- Job: shuts the open end of a motor sleeve on a small quadcopter and holds the motor in.
- Datum: centre of the sleeve's mouth, z outward.
- Sleeve: about 9.2 mm across at the mouth. On ±x it has a barb 1.8 mm wide that reaches 5.05 mm from the axis, with its catching face at z −3.8.
- Motor: 7 mm can, standing 0.9 mm out of the mouth. It needs cooling air at this end.
- Two 0.6 mm leads leave toward −y.
- A post 4.6 mm across stands 7.7 mm from the axis on the +y side.
- The motor pushes outward with 0.25 N in flight.
- Pressed on by hand, with no screws or glue. The tool may have no side action.
- 400,000 a year.

With 0.25 N to hold and 400,000 to fit by hand, a snap does the job. The cap is injection moulded in ABS, which springs enough for two looped ears.

The ears hang 5.1 mm down the sleeve and overlap each barb by about 0.25 mm. The windows in them are 2 mm wide and end 0.25 mm below the barb's face, so the ear drops in at any tolerance. Each window runs up through the cap's rim, so the tool shapes the catch from above without a slide.

The cap is 11 mm across but has flats 9.8 mm apart, because a full circle would touch the post. Inside, two small pads reach down to the motor's end and hold it. A notch 2.4 mm wide lets the leads out toward −y, and four curved slots, 1 mm wide, let air through the top.

The model, in CadQuery:

```python
"""Motor cap. z = 0 lies on the sleeve's mouth; the leads leave toward -y."""

import math
import cadquery as cq

WALL = 1.0
DRAFT = 1.0
PLAY = 0.1
LATCH_PLAY = 0.25  # behind every barb, so that it drops in at any tolerance
SIDES = (1, -1)  # the ears, on +x and -x
SLEEVE_L = 20
LIP_T = 0.9
BARB_AT = 3.8
BARB_W = 1.8
CAP_D, CAP_FLATS, CAP_H, CAP_NOTCH, CAP_SLOT_R, CAP_SLOT_ARC = 11, 9.8, 2.8, 2.4, 2.7, 32
EAR_IN, EAR_T, EAR_W, EAR_L, EAR_R, EAR_WINDOW = 4.75, 0.95, 4.6, 5.1, 1.5, BARB_W + 2 * PLAY
MOTOR_D = 7
MOTOR_L = 20
MOTOR_PROUD = MOTOR_L - SLEEVE_L + LIP_T


def slope(degrees):
    return math.tan(math.radians(degrees))


def block(x, y, z, width, length, height, draft=0.0):
    """A block on the level z that narrows by the draft as it rises."""
    return cq.Workplane("XY", origin=(x, y, z)).rect(width, length).extrude(height, taper=draft)


def cap_window(side):
    """Drawn at its wide upper end, from where it narrows downward."""
    height = BARB_AT + CAP_H + 1
    growth = 2 * height * slope(0.5)
    top = cq.Plane(
        origin=(side * (EAR_IN + 0.75), 0, height - BARB_AT - LATCH_PLAY),
        xDir=(1, 0, 0),
        normal=(0, 0, -1),
    )
    return cq.Workplane(top).rect(2 + growth, EAR_WINDOW + growth).extrude(height, taper=0.5)


def cap_room():
    return cq.Workplane("XY").circle((MOTOR_D + PLAY) / 2).extrude(CAP_H - WALL)


def cap_slot():
    """A cooling slot, bent about the z axis and centred on +x."""
    inner, outer = CAP_SLOT_R - 0.5, CAP_SLOT_R + 0.5
    c = math.cos(math.radians(CAP_SLOT_ARC / 2))
    s = math.sin(math.radians(CAP_SLOT_ARC / 2))
    return (
        cq.Workplane("XY", origin=(0, 0, CAP_H))
        .moveTo(outer * c, -outer * s)
        .threePointArc((outer, 0), (outer * c, outer * s))
        .tangentArcPoint((inner * c, inner * s), relative=False)
        .threePointArc((inner, 0), (inner * c, -inner * s))
        .tangentArcPoint((outer * c, -outer * s), relative=False)
        .close()
        .extrude(-WALL)
    )


# Two looped ears
cap = block(0, 0, -EAR_L, 2 * (EAR_IN + EAR_T + 0.1), EAR_W, EAR_L + CAP_H, 0.6)
cap = cap.edges("|X").edges("<Z").fillet(EAR_R)
side = [(EAR_IN + 0.35, -EAR_L), (EAR_IN + 0.05, 0.5 - EAR_L), (EAR_IN, 0)]
cap = cap.cut(
    cq.Workplane("XZ")
    .polyline(side + [(-x, z) for x, z in reversed(side)])
    .close()
    .extrude(EAR_W, both=True)
)

disc = cq.Workplane(obj=cq.Solid.makeCone(CAP_D / 2, CAP_D / 2 - CAP_H * slope(DRAFT), CAP_H))
cap = cap.union(disc.intersect(block(0, 0, 0, 2 * CAP_D, CAP_FLATS, CAP_H, DRAFT)))
cap = cap.faces(">Z").edges().fillet(0.3)
cap = cap.cut(cap_room())
for side in SIDES:
    cap = cap.cut(cap_window(side))
    # A pad bears on the motor's end
    cap = cap.union(
        block(side * (MOTOR_D / 2 - 0.3), 0, MOTOR_PROUD, 1.2, 1.2, CAP_H - WALL - MOTOR_PROUD)
    )
cap = cap.cut(block(0, -CAP_D / 2, 0, CAP_NOTCH, CAP_D / 2, CAP_H - WALL))
# Cooling slots
for angle in (45, 135, 225, 315):
    cap = cap.cut(cap_slot().rotate((0, 0, 0), (0, 0, 1), angle))

result = cap
```
